The robot's plastic cover needs something to be screwed to along its left side. Take the deck's top as datum. The deck is welded steel, 10 mm thick.

The cover is 4 mm ABS and leans inward by 3.1° from vertical. It has four 5.5 mm holes in a row at 170 mm pitch, 25 mm above the deck, for M5 screws put in from outside. Behind its inner face 35 mm are free, and 60 mm above the deck.

Someone may lean on the cover with 300 N. It comes off for service, so the screws must go in and out many times with no access from inside. Indoor use; 300 robots a year, one on each.

With no access from inside, the threads must be in the rail itself. That sets its thickness: 5 mm of S235 gives an M5 screw about six turns, with no nuts to fit.

The rail is a laser-cut strip with one fold, welded to the deck by its foot. The fold is 93.1° rather than 90°, so the upright lies flat against the leaning cover and the screws do not pull the plastic out of shape. The flat foot is 14 mm wide and the upright ends about 40 mm above the deck, which leaves metal above and below the holes.

It is 540 mm long: three pitches of 170 mm, and 15 mm beyond each end hole. A 300 N push at 25 mm height is 7.5 Nm, which over this length stresses the upright by about 3 MPa. The threads are masked when the chassis is coated.

The part in OpenSCAD (millimetres):

```openscad
// Left shell rail.

$fn = 96;

SHELL_T = 4;
SHELL_DRAFT = 3.1;
SHELL_SCREW_Z = 300;
SHELL_SCREW_PITCH = 170;
DECK_Z = 265;
DECK_T = 10;
DECK_TOP = DECK_Z + DECK_T;

RAIL_FOOT = 14;
RAIL_T = 5;
RAIL_R = 5;
RAIL_LEG = 30;

count = 4;  // screws

function polar(radius, angle, about = [0, 0]) =
    about + radius * [cos(angle), sin(angle)];

function arc(radius, from, to, about) =
    let (steps = ceil($fn * abs(to - from) / 360))
    [for (i = [0:steps]) polar(radius, from + (to - from) * i / steps, about)];

function rail_holes(count) =
    [for (k = [0:count - 1]) (k - (count - 1) / 2) * SHELL_SCREW_PITCH];

bend = [0, RAIL_R + RAIL_T];  // centre of the bend
root = polar(RAIL_R + RAIL_T, SHELL_DRAFT, bend);

// A point on the outside of the rail's upright at the screws' height, as [out, up].
rail_face = polar(
    (SHELL_SCREW_Z - DECK_TOP - SHELL_T * sin(SHELL_DRAFT) - root[1]) / cos(SHELL_DRAFT),
    90 + SHELL_DRAFT, root);

// The section of the bent strip: foot, bend and leaning upright.
module rail_section() {
    tip = polar(RAIL_LEG, 90 + SHELL_DRAFT, root);
    polygon(concat(
        [[-RAIL_FOOT, 0]],
        arc(RAIL_R + RAIL_T, -90, SHELL_DRAFT, bend),
        [tip, polar(RAIL_T, 180 + SHELL_DRAFT, tip)],
        arc(RAIL_R, SHELL_DRAFT, -90, bend),
        [[-RAIL_FOOT, RAIL_T]]
    ));
}

difference() {
    rotate([90, 0, 0])
        linear_extrude(2 * (rail_holes(count)[count - 1] + 15), center = true)
            rail_section();

    for (y = rail_holes(count))
        translate([rail_face[0], y, rail_face[1]])
            rotate([0, 90 - SHELL_DRAFT, 0])
                cylinder(r = 2.5, h = 3 * RAIL_T, center = true);
}
```
